In each digit of a prosthetic hand, a small gearmotor turns this part to pull a bronze nut, which bends the digit. The digit must hold its load with the motor off.

- Datum: rear face of the thrust bearing; forward is toward the digit.
- Bearing: 6 mm bore, 4.5 mm long, in front of the datum. Its rear washer, 1.4 mm thick, turns with this part.
- Nut: 11 mm long, 7.94 mm round, travels up to 11.6 mm between 4.8 and 27.4 mm forward. The room ends at 28 mm.
- A bush with a 4 mm bore lies 1.32 to 4.32 mm behind the datum; its front face takes reverse thrust. End float 0.12 mm.
- The gearhead's 3 mm shaft ends in a 1.15 mm tang, 4.6 to 6.6 mm behind.
- Drive: 51 N mm rated, 1,140 rpm unloaded; full travel in about 1 s unloaded, and 150 N at the nut.
- Static pull: 1.2 kN.
- Greased. 750 a year.

At 19 turns a second, 11.6 mm in about 1 s asks for a lead of about 0.6 mm. M3.5 × 0.6 has that pitch. Its 3.5° lead angle is well under the friction angle of a greased thread, about 8.5°, so it holds unpowered, and 51 N mm still gives about 155 N. The pull of 1.2 kN on its 2.76 mm core is 200 MPa.

The part is turned from 420 stainless and hardened, so that the bronze nut wears and not the screw. Thread, front seat and collar come from one chucking, which keeps the thrust face square to the thread.

A collar, 9 × 1.2 mm, sits between bearing and bush and leaves the 0.12 mm float. The 6.01 mm seat is a light press in the bearing's rear washer and only 1.7 mm long, so the other washer stays free. Behind the collar is a 3.96 mm journal, ground like the seat. A 1.2 mm slot in its end takes the tang, which passes torque but no thrust.

The part in CadQuery (millimetres):

```python
"""Lead screw. M3.5 x 0.6, hardened, with a ground n5 seat for the thrust bearing and a ground journal for the bush; z points forward, and the datum, the bearing's rear face, is at z = -36.5."""

import cadquery as cq

RUN = 0.04  # off a pin that turns in a reamed bush, whose bore closes 0.015 as it is pressed in
SCREW_D = 3.5
SCREW_TIP = -9.3
SCREW_END = -42.8
BEARING_W = 4.5
BEARING_AT = -32
THRUST_SEAT_D = 6.01
COLLAR_D, COLLAR_W, THRUST_SEAT_L = 9, 1.2, 1.7
JOURNAL_D = 4
TONGUE_W = 1.2
TONGUE_L = 1.7
COLLAR_AT = BEARING_AT - BEARING_W


def turned(*profile):
    """Revolves (radius, z) corners about z."""
    return cq.Workplane("XZ").polyline(profile).close().revolve(360, (0, 0, 0), (0, 1, 0))


r, seat, journal, before, behind = SCREW_D / 2, THRUST_SEAT_D / 2, (JOURNAL_D - RUN) / 2, COLLAR_AT + THRUST_SEAT_L, COLLAR_AT - COLLAR_W
screw = turned((0, SCREW_TIP), (r - 0.4, SCREW_TIP), (r, SCREW_TIP - 0.4), (r, before + 0.8), (seat, before), (seat, COLLAR_AT),
               (COLLAR_D / 2, COLLAR_AT), (COLLAR_D / 2, behind), (journal, behind), (journal, SCREW_END + 0.3), (journal - 0.3, SCREW_END), (0, SCREW_END))
slot = cq.Workplane("XY", origin=(0, 0, SCREW_END)).box(10, TONGUE_W, TONGUE_L + 0.3, centered=(True, True, False))

result = screw.cut(slot)
```
